Keep swarf and oil mist out of a gripper's greased finger guide. The cover goes on and off by hand at service.

Measure from the rear edge of the groove that holds it. The groove is 2 mm wide with a floor of 38 x 18 mm. Ahead of it the gripper's head is 43 x 21.6 mm and ends at 11.8 mm. Two finger posts, 5 x 8 mm in section, stand out of the head with their inner faces 14.6 mm apart when shut. Each moves 3.15 mm outward, 120 times a minute. The mechanism inside reaches 11.9 mm, and the customer's jaws start at 19 mm. Grippers stand at 26 mm pitch, and 50 mm is the width limit. The cover may take no more than 3 N from each finger. Order quantity is 2,000 a year.

Chloroprene stands oil mist and repeated flexing, and at 2,000 a year a compression mould is enough tooling.

The rear bead fills the groove's width. Its opening is 39.2 x 19 mm, so it hooks 1.9 mm behind the head's narrow sides and 1.3 mm behind the broad ones, yet strips off the mould core and the head by stretching. The skirt is 0.3 mm smaller than the head, to stay tight.

Each finger passes through a collar 2 mm thick with a 4.5 x 7.5 mm hole, 0.5 mm under the post each way. Around the collars run folds with walls of 0.8 to 1.1 mm, 5.3 mm deep overall. The depth lets them bend rather than stretch over 3.15 mm. In 40 Shore A rubber I estimate 2 N per finger when open, still to be tested. Outside it measures 45 x 23.6 mm, and its front is at 17.8 mm, clear of the jaws.

CAD program (CadQuery, mm):

```python
"""Dust cover: x runs toward the jaws, with the rear edge of the groove at x = 34.5; the fingers move along y."""

import cadquery as cq

GAP = 14.6  # between the closed fingers
THICK = 23.6
HEAD_W = 43
FLANGE_X = 34.5
FRONT_X = 46.3
HEAD_T, HEAD_R = 21.6, 0.5  # under the cover
BEAD_GROOVE = 2
BEAD_FLOOR_R = 2
POST_T = 5
POST_W = 8
COVER_W, COVER_R, COVER_X, COVER_HEEL_R = 45, 1.5, 52.3, 1.4
COVER_NOSE_W, COVER_NOSE_T, COVER_NOSE_R = 44, 20.8, 1
COVER_NOSE = ((44.8, COVER_W, THICK, COVER_R), (FRONT_X, 44.9, 23.4, COVER_R), (48.5, 44.6, 22.6, 1.3), (COVER_X, COVER_NOSE_W, COVER_NOSE_T, COVER_NOSE_R))
BEAD_W, BEAD_T = 39.2, 19
SKIRT_GRIP = 0.3  # the skirt is stretched over the head
FOLD = 0.8
FOLD_X, FOLD_R = 47, 0.7
COLLAR_X, COLLAR_GRIP = FOLD_X + 2, 0.5
BASIN = ((-19.1, 19.1, 16.2), (-20, 20, 17))
CENTRE_FOLD = ((-1.9, 1.9, 14.4), (-1.5, 1.5, 13.6))
FINGER_FOLD = ((2.9, 18.1, 14.4), (3.3, 16.9, 13.6))
COLLAR_DISH = ((5.6, 14.2, 9.2), (5.3, 14.8, 9.6))


def frame(x, y0, y1, height, radius):
    """A rounded rectangle square to the x axis, at x."""
    outline = cq.Sketch().rect(y1 - y0, height).vertices().fillet(radius).reset()
    return outline.moved(cq.Location(cq.Vector((y0 + y1) / 2, 0, x)))


def fold_block(rows, x0, x1, grow=0):
    """The tapered block of one fold from x0 to x1, grown all round."""
    frames = [frame(x, y0 - grow, y1 + grow, height + 2 * grow, 1 + grow) for x, (y0, y1, height) in zip((x0, x1), rows)]
    return cq.Workplane("YZ").placeSketch(*frames).loft(ruled=True)


def both_sides(rows):
    return rows, tuple((-y1, -y0, height) for y0, y1, height in rows)


def cover_outside():
    """The cover as a solid: skirt, blend into the leaning nose, and the folds round each finger."""
    floor = FOLD_X + FOLD
    outside = (
        cq.Workplane("YZ")
        .placeSketch(frame(FLANGE_X, -COVER_W / 2, COVER_W / 2, THICK, COVER_R))
        .extrude(COVER_NOSE[0][0] - FLANGE_X)
        .faces("<X")
        .edges()
        .fillet(COVER_HEEL_R)
    )
    wires = [frame(x, -width / 2, width / 2, height, radius).wires().val() for x, width, height, radius in COVER_NOSE]
    nose = cq.Solid.makeLoft(wires).moved(cq.Plane.named("YZ").location)
    outside = outside.union(cq.Workplane(obj=nose))
    outside = outside.cut(fold_block(BASIN, floor, COVER_X))
    for rows in (CENTRE_FOLD, *both_sides(FINGER_FOLD)):
        outside = outside.union(fold_block(rows, floor, COVER_X))
    for rows in both_sides(COLLAR_DISH):
        outside = outside.cut(fold_block(rows, COLLAR_X, COVER_X))
    return outside.faces(">X").edges().fillet(FOLD_R)


def cover_room():
    """The room inside the cover, with the opening in its bead and the holes in its collars."""
    crest = COVER_X - FOLD
    room = (
        cq.Workplane("YZ")
        .placeSketch(frame(FLANGE_X, -BEAD_W / 2, BEAD_W / 2, BEAD_T, BEAD_FLOOR_R))
        .extrude(BEAD_GROOVE)
    )
    seat = [frame(x, (SKIRT_GRIP - HEAD_W) / 2, (HEAD_W - SKIRT_GRIP) / 2, HEAD_T - SKIRT_GRIP, HEAD_R) for x in (FLANGE_X + BEAD_GROOVE, FRONT_X)]
    nose = frame(crest, FOLD - COVER_NOSE_W / 2, COVER_NOSE_W / 2 - FOLD, COVER_NOSE_T - 2 * FOLD, COVER_NOSE_R - FOLD)
    room = room.union(cq.Workplane("YZ").placeSketch(*seat, nose).loft(ruled=True))
    room = room.cut(fold_block(BASIN, FOLD_X, crest, FOLD))
    for rows in (CENTRE_FOLD, *both_sides(FINGER_FOLD)):
        room = room.union(fold_block(rows, FOLD_X, crest, -FOLD))
    for rows in both_sides(COLLAR_DISH):
        room = room.cut(fold_block(rows, FOLD_X, crest, FOLD))
    holes = (
        cq.Workplane("YZ", origin=(FOLD_X, 0, 0))
        .rarray(GAP + POST_T, 1, 2, 1)
        .rect(POST_T - COLLAR_GRIP, POST_W - COLLAR_GRIP)
        .extrude(COLLAR_X - FOLD_X)
    )
    return room.union(holes)


result = cover_outside().cut(cover_room())
```
